Design the removable grille under a robot vacuum's brush. It keeps rugs out, lets dirt in and comes off without tools. It hangs on a floating brush frame and must lift that frame over 5 mm carpet strips.

Origin on the floor under the robot's middle; x points to the rear.
- **Roller:** axis at x -2, z 20, from y -79.3 to 88. Blades 40 mm across, end flanges 30 mm. Its end cap reaches y 94, and you must stop it sliding that way. The cap's flat foot is at z 5.8, in a slot of the frame that is open below, so you must hold it up too.
- **Frame:** swings about x -46, z 17, by 7° up and 3.5° down. Lower edge at z 5.8; ahead of x -17.5 it is cut back on a slope that reaches z 13.3 at x -28.4. Two ledges at x -26.4, y ±50, have their tops at z 21. A 1.8 mm flange has windows whose rear edges are at x 33, y ±50.
- **Wires:** two of 1 mm steel at y ±28, z 2.8, cross below the roller. The blades have gaps for them.
- **Lip:** a 1 mm rubber strip that wipes the floor behind the roller, from y -80 to 88.7. Its front face is bonded to the guard at x 21.4.
- **Opening in the robot's floor:** x -29 to 44.5, y ±105. The floor's underside is at z 10.

300,000 a year.

The leading edge decides whether the robot passes a strip. It is a ramp of about 35°, from z 4 up to 11.5 mm, so the strip pushes the frame up instead of stopping it. Four skids at z 2.2 mm carry the guard on soft floors.

The roller's flanges dip to z 5 mm, below the guard's top at 5.8 mm. The mouth is therefore 168.7 mm long, 0.7 mm clear of each end. A braced rib stands 0.2 mm behind the end cap and keeps the roller on its drive. The plate past the mouth's end holds the cap up.

Two hooks at the front catch the ledges. At the rear, two hairpin latches snap over the flange, and a finger pushes their tabs forward to free them. ABS is springy enough for both and tough enough for the ramp.

Injection moulding puts all this in one piece round the ends of the two wires. The plate is only 1.8 mm thick, with a raised rim for stiffness. Windows under the hooks' barbs let the mould form them without slides.

The part in build123d (millimetres):

```python
"""Brush guard. Moulded round the ends of its two wires."""

import functools
import math
from build123d import *

DRAFT = 0.6
THIN = 1.6
LEFT, RIGHT = -1, 1
SIDES = (LEFT, RIGHT)
HOOK_T, BARB = 1.3, 0.5
ROLLER_X = -2
ROLLER_Z = 20
ROLLER_FROM = -79.3
ROLLER_TO = 88
WIRE_Y = 28
WIRE_X = (-21.5, 18)
WIRE_D, WIRE_Z, WIRE_BEND, WIRE_LEG = 1, 2.8, 1.1, 5
FRAME_T = 1.8
GUARD = (-28.4, 41.2, -104, 104)
GUARD_Z, GUARD_TOP, GUARD_RIM, GUARD_CATCH = 4, 5.8, 9.6, 21
RAMP_TOP, SKID_Z = 11.5, 2.2  # the ramp starts above the underside of the robot's floor; the frame's weight presses the roller 1.3 into the floor before the skids carry it
GUARD_HOOK, GUARD_LATCH, GUARD_LATCH_W = (-26.4, 50), (33, 50), 12  # the faces that they catch on
FLANGE_GAP = 0.7  # the roller's flanges dip into the mouth, and run clear of its ends
MOUTH = (-17.5, 15, ROLLER_FROM - FLANGE_GAP, ROLLER_TO + FLANGE_GAP)


def both(*points):
    """Each point on the left, then on the right."""
    return [(p[0], s * p[1], *p[2:]) for p in points for s in SIDES]


def at(point, z=0, turn=0):
    return Location((point[0], point[1], z), (0, 0, turn))


def rect(x0, x1, y0, y1, r=0):
    with BuildSketch() as sketch:
        with Locations(((x0 + x1) / 2, (y0 + y1) / 2)):
            RectangleRounded(abs(x1 - x0), abs(y1 - y0), r) if r else Rectangle(abs(x1 - x0), abs(y1 - y0))
    return sketch.sketch


def plate(length, width, r=0, centre=(0, 0)):
    return rect(centre[0] - length / 2, centre[0] + length / 2, centre[1] - width / 2, centre[1] + width / 2, r)


def grown(box, by, r=0):
    return rect(box[0] - by, box[1] + by, box[2] - by, box[3] + by, r)


def discs(d, *centres):
    with BuildSketch() as sketch:
        with Locations(*(centres or [(0, 0)])):
            Circle(d / 2)
    return sketch.sketch


def poly(*points, r=0):
    area = sum(a[0] * b[1] - a[1] * b[0] for a, b in zip(points, points[1:] + points[:1]))
    with BuildSketch() as sketch:
        Polygon(*(points if area > 0 else points[::-1]), align=None)
        if r:
            fillet(sketch.vertices(), r)
    return sketch.sketch


def pair(sketch):
    """A sketch on the right side, and its mirror image."""
    return Sketch([*sketch.faces(), *(face.rotate(Axis.X, 180) for face in sketch.faces())])


def prism(sketch, z0, z1, draft=DRAFT):
    """Has the sketch's size at z0 and narrows toward z1. Walls of 3 mm and less go without the usual draft."""
    solids = []
    for face in sketch.faces():
        solid = Solid.extrude(face.moved(Location((0, 0, z0))), (0, 0, z1 - z0))
        if draft and (abs(z1 - z0) > 3 or draft != DRAFT):
            walls = [f for f in solid.faces() if f.bounding_box().size.Z > 0.1]
            solid = solid.draft(walls, Plane((0, 0, z0), z_dir=(0, 0, z1 - z0)), draft)
        solids.append(solid)
    return Part(solids)


def across(sketch, y0, y1):
    """A sketch in x and z, drawn along y."""
    return Part([Solid.extrude(Plane.XZ.offset(-y0) * face, (0, y1 - y0, 0)) for face in sketch.faces()])


def across_pair(sketch, y0, y1):
    return Part([*across(sketch, y0, y1).solids(), *across(sketch, -y0, -y1).solids()])


def hook(root, catch, width, tip=2.4):
    """A snap arm from z = root. Its barb faces +x and catches on a wall that begins at x = 0 and ends at z = catch; the arm runs on to its tip."""
    way, lean = math.copysign(1, catch - root), abs(catch - root) * math.tan(math.radians(DRAFT))
    profile = poly((-0.1 - HOOK_T - 2 * lean, root), (-0.1 - lean, root), (-0.1, catch), (BARB, catch), (BARB, catch + 0.4 * way), (-0.1, catch + 1.6 * way),
                   (-0.4, catch + tip * way), (-0.1 - HOOK_T, catch + tip * way))
    return across(profile, -width, width) & prism(plate(12, width), root, catch + (tip + 1) * way)


def pad(sketch, z0, z1, draft=DRAFT):
    add(prism(sketch, z0, z1, draft))


def cut(*solids):
    add(list(solids), mode=Mode.SUBTRACT)


def pocket(sketch, z0, z1, draft=DRAFT):
    cut(prism(sketch, z0, z1, draft))


CAP_L = 6


def under_ramp(by=0):
    """In x and z: what lies under the guard's leading face, lifted by so much."""
    return poly((GUARD[0], 0), (MOUTH[0], 0), (MOUTH[0], GUARD_Z + by), (GUARD[0], RAMP_TOP + by))


def on_ramp(x, foot=GUARD_TOP, top=RAMP_TOP + GUARD_TOP - GUARD_Z):
    return foot + (top - foot) * (MOUTH[0] - x) / (MOUTH[0] - GUARD[0])


def guard_windows():
    x, y = GUARD_HOOK
    return pair(rect(x - 0.2, x + 1.8, y - 4.2, y + 4.2))


def guard_latch():
    """A hairpin spring: a finger presses its tab ahead, and the barb leaves the frame's flange."""
    catch, top = GUARD_TOP + FRAME_T, 16
    profile = poly((-6.7, GUARD_TOP), (-5.2, GUARD_TOP), (-5, top - 1.4), (-1.7, top - 1.4), (-1.5, GUARD_TOP), (-1.45, GUARD_Z - 0.8), (-0.15, GUARD_Z - 0.8), (-0.1, GUARD_TOP),
                   (-0.1, catch), (0.7, catch), (0.7, catch + 0.4), (-0.2, catch + 2.8), (-0.3, top), (-6.4, top))
    return across(profile, -GUARD_LATCH_W / 2, GUARD_LATCH_W / 2)


WIRE_KNEE = on_ramp(WIRE_X[0], WIRE_Z, RAMP_TOP) - WIRE_Z
WIRE_LINE = [(WIRE_X[0], 0, WIRE_KNEE + 3.5), (WIRE_X[0], 0, WIRE_KNEE), (MOUTH[0], 0, 0), (WIRE_X[1], 0, 0), (WIRE_X[1], 0, WIRE_LEG)]


@functools.cache
def make_guard_wire():
    with BuildPart() as wire:
        with BuildLine() as path:
            FilletPolyline(*WIRE_LINE, radius=WIRE_BEND)
        with BuildSketch(Plane(WIRE_LINE[0])):
            Circle(WIRE_D / 2)
        sweep(path=path.line)
    return wire.part


WIRES = [at((0, s * WIRE_Y), WIRE_Z) for s in SIDES]


def guard_body():
    cap_end, thickness = ROLLER_TO + CAP_L + 0.2, GUARD_TOP - GUARD_Z
    with BuildPart() as guard:
        pad(grown(GUARD, 0, 2), GUARD_Z, GUARD_TOP)
        chamfer(guard.edges().group_by(Axis.Z)[0], 0.9)
        pad(grown(GUARD, 0, 2) - grown(GUARD, -1.2, 0.8), GUARD_TOP, GUARD_RIM)
        # The leading face is a ramp of 35 degrees, on which a sill lifts the frame and then the robot
        add(across(under_ramp(thickness), -110, 110) & prism(grown(GUARD, 0, 2), GUARD_TOP, 20))
        cut(across(under_ramp(), -110, 110))
        pocket(grown(MOUTH, 0, 1), GUARD_Z, GUARD_TOP)
        pocket(guard_windows(), GUARD_Z, GUARD_CATCH, 0)
        with Locations(*both(GUARD_HOOK)):
            add(hook(on_ramp(GUARD_HOOK[0]) - 0.4, GUARD_CATCH, 8, 1.8))
        with Locations(*both(GUARD_LATCH)):
            pocket(rect(-5.2, 6, -10, 10, 1.5), GUARD_Z, GUARD_TOP)
            add(guard_latch())
        # The ramp's ribs run out at its top; the two wide ones hold the wires
        rib = poly((GUARD[0] + 0.3, RAMP_TOP - 0.24), (MOUTH[0], WIRE_Z), (MOUTH[0], GUARD_TOP - 1), (GUARD[0] + 0.3, RAMP_TOP + 0.4))
        add([across_pair(rib, y - width / 2, y + width / 2) for y, width in ((12, 1.2), (WIRE_Y, 3.6), (40, 1.2), (60, 1.2))])
        pad(discs(3.6, *both((WIRE_X[0], WIRE_Y))), on_ramp(WIRE_X[0]) - 0.5, WIRE_Z + WIRE_LINE[0][2] + 1)
        # Skids, the wires' rear anchors, and the rib that the lip is bonded to
        pad(Sketch() + [plate(9, 9, 3, (29, y)) for y in (-72, -24, 24, 72)], GUARD_Z, SKID_Z, 50)
        pad(pair(rect(MOUTH[1], WIRE_X[1] + 2.2, WIRE_Y - 1.8, WIRE_Y + 1.8)) + rect(20, 21.4, MOUTH[2], MOUTH[3]), GUARD_Z, WIRE_Z)
        pad(discs(3.6, *both((WIRE_X[1], WIRE_Y))), GUARD_TOP, GUARD_TOP + 3)
        # A braced rib behind the cap keeps the roller on its drive
        pad(rect(ROLLER_X - 5, ROLLER_X + 5, cap_end, cap_end + THIN) + rect(ROLLER_X - 0.7, ROLLER_X + 0.7, cap_end + 1, cap_end + 6), GUARD_TOP, ROLLER_Z - 2)
    return guard.part


body, wires = guard_body(), [place * make_guard_wire() for place in WIRES]
with BuildPart() as guard:
    add(body)
    cut(*wires)

result = guard.part
```
